A toy robot's left fist is a hollow shell in two halves that grips a plug-in shield of 30 g, and this half, with the thumb, faces the body. Measured in mm from the elbow axis (x rearward, y up the arm, the hand hanging down), the shield's square plug, 11.8 across, enters from the front at x -17, centred on the seam at y -68.5, and goes 14 deep. A sprung bead on the plug's lower side, 5 wide and 0.6 high, must click in 10 deep. The forearm, also in two halves, ends at y -46.3 in a wall 1.8 thick with an opening 20.2 wide and 8.1 deep from the seam, centred at x 5.2. The other half of the fist has a boss for a 2.6 mm screw at (17, -63). The hand should look like metal, and the yearly number is 60,000.

The fist has to be held by the forearm without a screw at the wrist. A neck 20 mm wide passes through the forearm's opening, and a flange 2.5 mm wider all round lies behind the wall. When the forearm's halves close, the hand is trapped.

I mould the half in ABS, with thumb and four fingers as part of the skin, and spray it silver. The mould opens across the seam, so half of the socket forms without slides.

The socket is 12 mm wide across the seam, 12.2 mm high at the seam, and 14.3 mm deep. At 12 mm high it would leave 0.1 mm above and below the plug at the seam, but be too tight further out: the draft of 0.7° takes 0.08 mm from its upper and its lower face by the plug's sides, and the 0.02 mm left would be filled by a coat of paint. The height of 12.2 mm leaves 0.12 mm at the plug's sides, and the bead still catches by 0.4 mm. I ask the other half's designer for the same height. Walls inside carry it, so the plug is guided over its length and not only at the skin. Solid blocks between the socket's side and the skin, 4.6 mm thick and more on a skin of 1.8, would make the skin sink over them and show it under the silver. So the walls are cored out from the socket up to the skin. They are 1.0 to 1.2 mm thick at the skin, about 60% of it, and two cross ribs as thin guide the plug's side and brace the walls. The draft leaves these walls 0.64 mm at the seam, where a groove 0.6 mm deep would leave a film of 0.04 mm. So a notch 1.8 mm long goes right through the lower wall, 10 mm from the mouth. It takes the bead, and the shield clicks in and pulls out by hand.

One screw enters from this side, out of sight against the body. Its well also seats the other half's boss, but this alone would not line up the socket. In a seat 5.6 mm across, the boss's end of 5.3 would have 0.15 mm of play all round, and the halves could turn about it: the forearm's opening lets their necks shift by 0.2 mm against each other, 17.6 mm above the screw. With the boss's play that is 0.35 mm, which makes 0.68 mm at the socket's mouth, 34 mm ahead of the screw. So this half has a second seat at (-8, -55), without a screw but hollow down to the skin, and both seats are 5.4 mm across. I ask the other half's designer for a second boss there, also hollow down to the skin, with an end of 5.3 mm like the first. The two halves of the mouth then lie within 0.09 mm of each other, and the socket's height has room for that.

The model, in CadQuery:

```python
"""Left fist inner. Origin on the elbow's axis, with the seam on z = 0. The numbers below take x to the rear;
the last line mirrors the half, so in the result x points forward and z toward the body."""

import math
from itertools import accumulate
import cadquery as cq

WALL = 1.8
DRAFT = 1.5  # skins
RIB_DRAFT = 0.7
PILOT_D = 2.05
SCREW_HOLE = 2.9
BOSS_D, WELL_D, WELL_OUTSIDE = 5.5, 5.6, 8.2
BOSS_ENTRY, WELL_FLOOR = 1, 1.6  # each boss enters its well, which locates the halves
SEAT = BOSS_ENTRY + WELL_FLOOR
FAR = 90  # beyond any moulding
FOREARM_END = -46.3
WRIST_X, WRIST_NECK = 5.2, (10, 8, 2.5)
PALM_ROWS = [(-75, -14, 26.5, 14, 3), (-70, -16.5, 28.5, 17.8, 3.2), (-60, -16.9, 28.8, 19.5, 3.3), (-52, -14.8, 26, 18.2, 3.2), (-46.5, -12.6, 23, 16.2, 3.2)]
FINGERS = [(-11, 18.8), (0.3, 21.2), (11.6, 21.2), (22.9, 18.8)]  # x, height
FINGER_ROWS = [(-6.6, 4, 6), (-5.6, 2, 2.3), (-3.5, 0.6, 0.6), (0, 0, 0), (3.5, 0.6, 0.6), (5.6, 2, 2.3), (6.6, 4, 6)]  # across; shorter, lower by
FINGER_SPAN = (-80.5, -54)
THUMB_ROWS = [(-71, -13, -7, 18, 3), (-68, -15.5, -3.5, 22, 3), (-62, -16, -3, 23, 3), (-60, -15.3, -3.6, 22, 3), (-57, -15.5, -2.5, 22.5, 3), (-52, -13, -2, 20, 3), (-49, -10, -3, 16, 3)]
SOCKET_X, SOCKET_Y, SOCKET, SOCKET_DEEP, FIST_SCREW = -17, -68.5, 12, 14, (17, -63)
SOCKET_HIGH = 12.2  # at the seam; by the plug's sides the draft takes 0.08 from each face
THIN = 0.6  # inner walls at their rims; their draft makes about 1.1 of it at the skin
FIST_SEAT = (-8, -55)  # for a second boss, without a screw, which keeps the halves from turning
FIST_CONTACT_AT, FIST_CONTACT_Z = (4, SOCKET_Y), 7.5
CATCH_DEEP = 10
CATCH_H = 0.6
CATCH_W = 5


def sin(degrees):
    return math.sin(math.radians(degrees))


def cos(degrees):
    return math.cos(math.radians(degrees))


def tan(degrees):
    return math.tan(math.radians(degrees))


def spline(poles):
    """The cubic curve with these poles and even knots, clamped at both ends."""
    points = [
        poles[0],
        poles[1] * (1 / 4) + poles[2] * (7 / 12) + poles[3] * (1 / 6),
        *((a + b * 4 + c) * (1 / 6) for a, b, c in zip(poles[2:], poles[3:], poles[4:-2])),
        poles[-4] * (1 / 6) + poles[-3] * (7 / 12) + poles[-2] * (1 / 4),
        poles[-1],
    ]
    tangents = [(poles[1] - poles[0]) * 3, (poles[-1] - poles[-2]) * 3]
    return cq.Edge.makeSpline(points, tangents=tangents, parameters=[float(i) for i in range(len(points))], scale=False)


def section(y, x0, x1, high, n0, n1, rise, lean, foot):
    """A D across Y, from x0 to x1 and high above the parting. Fullness 2 is an ellipse, 6 nearly square; both flanks lean in."""
    mid, half, poles = (x0 + x1) / 2, (x1 - x0) / 2, []
    lean = min(lean, 0.5 * half / high)
    for k in range(17):
        angle, power = k * 180 / 16, 2 / (n1 if k < 8 else n0)
        across = 0 if k == 8 else math.copysign(1 if k in (1, 15) else abs(cos(angle)) ** power, 8 - k)
        z = foot if k in (0, 16) else high * (1 if k in (7, 9) and power < 1 else sin(angle) ** power)
        x = across * (half - lean * z)
        poles.append(cq.Vector(mid + x, y + rise * z / high, z))
    return cq.Wire.assembleEdges([spline(poles), cq.Edge.makeLine(poles[-1], poles[0])])


def even(rows, count):
    """Rows at even steps, on curves that pass through the given ones and never overshoot them."""
    steps = [math.hypot(b[0] - a[0], max(abs(v - u) for u, v in zip(a[1:4], b[1:4]))) for a, b in zip(rows, rows[1:])]
    rates = [[(v - u) / h for u, v in zip(a, b)] for a, b, h in zip(rows, rows[1:], steps)]
    slopes = [rates[0], *([2 * p * q / (p + q) if p * q > 0 else 0 for p, q in zip(a, b)] for a, b in zip(rates, rates[1:])), rates[-1]]
    starts, out = [0, *accumulate(steps)], []
    for i in range(count):
        s = i * starts[-1] / (count - 1)
        k = max(j for j in range(len(steps)) if starts[j] <= s)
        t, h = (s - starts[k]) / steps[k], steps[k]
        out.append([(1 + 2 * t) * (1 - t) ** 2 * a + t * (1 - t) ** 2 * h * p + t * t * (3 - 2 * t) * b + t * t * (t - 1) * h * q
                    for a, b, p, q in zip(rows[k], rows[k + 1], slopes[k], slopes[k + 1])])
    return out


def completed(rows):
    """Rows with all seven numbers; the two ends take the rise that gives them draft."""
    out = []
    for y, x0, x1, high, n in rows:
        along = (y - rows[0][0]) / (rows[-1][0] - rows[0][0])
        rise = tan(RIB_DRAFT) * high * (1 - 2 * along)
        out.append([y, x0, x1, high, *(n if isinstance(n, tuple) else (n, n)), rise])
    return out


def shrunk(rows, inset):
    """The rows of the surface that lies inset under the given one."""
    fine, first, last, out = even(rows, 300), rows[0][0], rows[-1][0], []
    for row in fine[::4] + fine[-1:]:
        y = first + inset + (row[0] - first) * (last - first - 2 * inset) / (last - first)
        near = [(r, math.sqrt(max(inset ** 2 - (r[0] - y) ** 2, 0))) for r in fine if abs(r[0] - y) <= inset + 1e-6]
        near = near or [(min(fine, key=lambda r: abs(r[0] - y)), inset)]
        x0, x1, high = (s * min(s * r[i] - reach for r, reach in near) for i, s in ((1, -1), (2, 1), (3, 1)))
        if x1 - x0 > 1.5 and high > 0.8:
            out.append([y, x0, x1, high, *row[4:6], row[6] * high / row[3]])
    return out


def body(rows, inset, count):
    """A half body along Y, from just under the parting upward; with inset, the surface so far under its skin."""
    rows = completed(rows)
    rows = even(shrunk(rows, inset) if inset else rows, count)
    wires = []
    for k, row in enumerate(rows):
        a, b = rows[max(k - 1, 0)], rows[min(k + 1, len(rows) - 1)]
        flare = [(a[1] - b[1]) / (b[0] - a[0]), (b[2] - a[2]) / (b[0] - a[0])]
        lean = tan(DRAFT) + max(0, *(-row[6] / row[3] * f for f in flare))
        wires.append(section(*row, lean, -0.6 - inset))
    return cq.Solid.makeLoft(wires)


def prism(x0, x1, y0, y1, z0, z1, draft=0):
    """The oblong at z0, drawn to z1 and narrowing on the way by the draft."""
    solid = cq.Workplane("XY").rect(x1 - x0, y1 - y0).extrude(abs(z1 - z0), taper=draft)
    return (solid if z1 > z0 else solid.mirror("XY")).translate(((x0 + x1) / 2, (y0 + y1) / 2, z0))


def post(at, d, z0, z1, draft):
    """A round post, d across at z0, widening toward z1 by the draft."""
    high = z1 - z0
    return cq.Workplane(obj=cq.Solid.makeCone(d / 2, d / 2 + high * tan(draft), high, cq.Vector(*at, z0)))


def rib(x0, x1, y0, y1, z0, z1=FAR):
    """A rib of that size at its free end z0, thickening toward its root."""
    grow = abs(z1 - z0) * tan(RIB_DRAFT)
    return prism(x0 - grow, x1 + grow, y0 - grow, y1 + grow, z1, z0, RIB_DRAFT)


def turned(profile, at):
    """A round body about Z from corners (radius, z)."""
    return cq.Workplane("XZ").polyline(profile).close().revolve(360, (0, 0), (0, 1)).translate((*at, 0))


def pilot(at, room, mouth):
    """A hole for a tapping screw, with a lead-in, cored down to the roof of the room."""
    r = PILOT_D / 2
    upright = cq.Edge.makeLine(cq.Vector(*at, 0), cq.Vector(*at, FAR))
    roof = max(v.Z for v in upright.intersect(room.val()).Vertices())
    deep = roof - mouth - 0.2
    return turned([(0, mouth - 0.1), (r + 0.4, mouth - 0.1), (r, mouth + 0.4), (r - deep * tan(0.55), mouth + deep), (0, mouth + deep)], at)


def well(at):
    """A screw's well, its clearance hole, and under them the seat of the other half's boss."""
    seat, hole, wide = BOSS_D / 2 - 0.05, SCREW_HOLE / 2, WELL_D / 2  # the boss's end is 0.05 smaller all round
    return turned([(0, -1), (seat, -1), (seat, BOSS_ENTRY), (hole, BOSS_ENTRY), (hole, SEAT), (wide, SEAT),
                   (wide + FAR * tan(RIB_DRAFT), FAR), (0, FAR)], at)


def neck(sizes, x, y0, y1, grow=0):
    """The oblong neck by which one limb is trapped in the next."""
    return prism(x - sizes[0] - grow, x + sizes[0] + grow, y0, y1, -0.6 + min(grow, 0), sizes[1] + grow, 1)


def finger(x, high, inset):
    front, back = FINGER_SPAN
    rows = [(t, front + short, back - 1.3 * short, high - lower, (2.7, 5)) for t, short, lower in FINGER_ROWS]
    return body(rows, inset, 12).moved(cq.Location(cq.Vector(x, 0, 0), cq.Vector(0, 0, 1), 90))


def fist_body(inset=0):
    end = FOREARM_END + WALL + 0.55
    fist = cq.Workplane(obj=body(PALM_ROWS, inset, 12))
    for x, high in FINGERS:
        fist = fist.union(finger(x, high - 1, inset))
    fist = fist.union(body(THUMB_ROWS, inset, 14))
    fist = fist.union(neck(WRIST_NECK, WRIST_X, PALM_ROWS[-1][0] - 4, end + 1 + 2 * inset, -inset))
    if not inset:
        fist = fist.union(neck(WRIST_NECK, WRIST_X, end, end + 1.9, WRIST_NECK[2]))
    return fist


def socket():
    """The plug's room, with the notch for the shield's bead out through its lower wall."""
    high, notch_x = SOCKET_HIGH / 2, SOCKET_X + CATCH_DEEP
    notch = prism(notch_x - 0.9, notch_x + 0.9, SOCKET_Y - high - CATCH_H - 0.4, SOCKET_Y - high + 0.3, -0.6, CATCH_W / 2 + 0.4)
    return prism(SOCKET_X - 3, SOCKET_X + SOCKET_DEEP + 0.3, SOCKET_Y - high, SOCKET_Y + high, -0.6, SOCKET / 2, RIB_DRAFT).union(notch)


def fist():
    """Four fingers, a socket for the shield's plug, and a boss for an electric contact that only the right fist has; here it stays empty."""
    room, high, back = fist_body(WALL), SOCKET_HIGH / 2, SOCKET_X + SOCKET_DEEP + 0.3
    core = prism(SOCKET_X - 3, back, SOCKET_Y - high, SOCKET_Y + high, -4, 30, RIB_DRAFT)
    walls = rib(SOCKET_X - 2, back + THIN, SOCKET_Y - high - THIN, SOCKET_Y + high + THIN, -3).cut(core)
    # two cross ribs, which the socket trims to the plug's side
    guides = [rib(SOCKET_X + deep - 0.4, SOCKET_X + deep + 0.4, SOCKET_Y - high - THIN / 2, SOCKET_Y + high + THIN / 2, SOCKET / 2 - 1) for deep in (6, 11.6)]
    # hollow up to the skin; its draft leaves 5.4 at the seam
    seat = post(FIST_SEAT, BOSS_D + 2 * THIN, -3, FAR, RIB_DRAFT).cut(post(FIST_SEAT, BOSS_D, -4, 30, -RIB_DRAFT))
    contact_boss = post(FIST_CONTACT_AT, BOSS_D, FIST_CONTACT_Z, FAR, RIB_DRAFT)
    well_wall = post(FIST_SCREW, WELL_OUTSIDE, -3, FAR, RIB_DRAFT)

    hollow = room
    for inner in (walls, *guides, seat, contact_boss, well_wall):
        hollow = hollow.cut(inner)
    below_parting = cq.Workplane("XY").box(4 * FAR, 4 * FAR, FAR).translate((0, 0, -FAR / 2))
    return (
        fist_body()
        .cut(hollow)
        .cut(below_parting)
        .cut(socket())
        .cut(pilot(FIST_CONTACT_AT, room, FIST_CONTACT_Z))
        .cut(well(FIST_SCREW))
    )


part = fist()

result = part.mirror("YZ")
```
